Two folding blades of a drone's rotor turn on upright steel bushes. A lower hub holds the bushes at their feet; this part holds them at their heads.

- The bushes stand 52 mm either side of the rotor's axis. Each ends in a spigot of 10.96 mm diameter that rises 5.7 mm above its shoulder.
- The shoulders are level with the top of the hub's middle block, 50 × 44 mm.
- An M8 bolt passes down through each bush, with a 20 mm sleeve under its head. The sleeve must press on this part and not on the spigot.
- Each blade pulls outward with 5.5 kN at 2,100 rpm. Half of that comes here.
- A plastic washer of 44 mm diameter lies round each bush, between the blade's root and this part. At full thrust each blade lifts with 325 N, about 550 mm out from its bush, and bears on this part through the washer.
- Rain, spray and stones.
- 4,000 a year, balanced by their shape.

The two pulls are equal and opposite, so the part is a flat tie between two holes. I cut it by laser from 7075 plate. Laser edges are too rough and tapered for a bush seat, so the two 11 mm holes are drilled and reamed in a jig, 104 mm apart, with a small chamfer that leads the spigots in.

The plate is 6 mm thick. That is 0.3 mm more than the spigots, so the sleeves press on the plate and not on the spigots.

Half of 5.5 kN is 2.75 kN. In the 26 mm waist that makes 18 MPa, and about 50 MPa of bearing pressure in the holes. Both are low for a part that is loaded at every start. The ends are 46 mm across and leave 17.5 mm of metal round each hole. Radii of 8 mm lead into the waist.

The lift bends the ends. 325 N at 550 mm is 179 N·m. Across the 44 mm washer that is 4.1 kN at its rim, if the outward pull did nothing to hold the blade down. The rim lies 12 mm beyond the sleeve's edge, where the plate is 41 mm wide, and so the plate bends there with about 200 MPa, the highest stress in the part. 7075-T6 yields at about 500 MPa. Each start swings the stress by 100 MPa either way round a mean of 100 MPa, and the alloy stands about 130 MPa.

It is symmetrical about the rotor's axis, tumbled and anodised.

The part in build123d (millimetres):

```python
"""Upper clamp. It ties the two bushes together, so that each is in double shear."""

import math
from collections import namedtuple
from build123d import *

BLADE_BOLT = 52
BLADE_ROOT_D = 50
UPPER_CLAMP_T = 6
BUSH_SPIGOT = 11
PITCH = {3: 0.5, 4: 0.7, 5: 0.8, 6: 1, 8: 1.25, 10: 1.5}
UP = (0, 0, 1)
BOTH, CUT = (1, -1), Mode.SUBTRACT


def sin(a):
    return math.sin(math.radians(a))


def cos(a):
    return math.cos(math.radians(a))


def tan(a):
    return sin(a) / cos(a)


def facing(at, normal):
    return Location(Plane(tuple(at), z_dir=tuple(normal)))


def outline(points, plane=Plane.XY):
    """A closed sketch; a third number rounds that corner."""
    area = sum(a[0] * b[1] - a[1] * b[0] for a, b in zip(points, [*points[1:], points[0]]))
    with BuildSketch(plane) as sketch:
        Polygon(*[p[:2] for p in (points if area > 0 else points[::-1])], align=None)
        for x, y, r in (p for p in points if len(p) > 2):
            fillet(sketch.vertices().sort_by_distance((x, y, 0))[0], r)
    return sketch.sketch


def revolved(points):
    return Solid.revolve(outline(points, Plane.XZ).face(), 360, Axis.Z)


Bore = namedtuple("Bore", "at along d depth kind through sink fine", defaults=("drill", True, 0, 0))


def pitch_of(hole):
    return hole.fine or PITCH.get(hole.d, 0)


def drill(holes):
    """Cuts the holes. Threads are plain at their major diameter; a blind one is drilled three pitches deeper."""
    cutters = []
    for h in holes:
        r, deep, lead = h.d / 2, h.depth, 1.5
        side = [(r, -lead), (r, deep)] if not h.sink else [(h.sink / 2, -lead), (h.sink / 2, 0), (r, h.sink / 2 - r), (r, deep)]
        if h.kind == "tap" and not h.through:
            r, deep = r - pitch_of(h) / 2, deep + 3 * pitch_of(h)
            side += [(r, h.depth), (r, deep)]
        tip = 0 if h.through or h.kind == "flat" else r / tan(59)
        cutters.append(revolved([(0, -lead), *side, (0, deep + tip)]).moved(facing(h.at, h.along)))
    if cutters:
        add(cutters, mode=CUT)


UPPER_CLAMP_HOLES = [Bore((0, s * BLADE_BOLT, 0), UP, BUSH_SPIGOT, UPPER_CLAMP_T, "ream", sink=BUSH_SPIGOT + 0.6) for s in BOTH]


def clamp_outline(z, waist):
    with BuildSketch(Plane.XY.offset(z)) as plan:
        Rectangle(waist, 2 * BLADE_BOLT)
        with Locations((0, BLADE_BOLT), (0, -BLADE_BOLT)):
            Circle(BLADE_ROOT_D / 2 - (2 if waist < BLADE_ROOT_D else 0))
        if waist < BLADE_ROOT_D:
            fillet([v for v in plan.vertices() if abs(abs(v.X) - waist / 2) < 1e-3], 8)
    return plan.sketch


drilled = True

with BuildPart() as clamp:
    extrude(clamp_outline(0, 26), UPPER_CLAMP_T)
    drill(UPPER_CLAMP_HOLES * drilled)

result = clamp.part
```
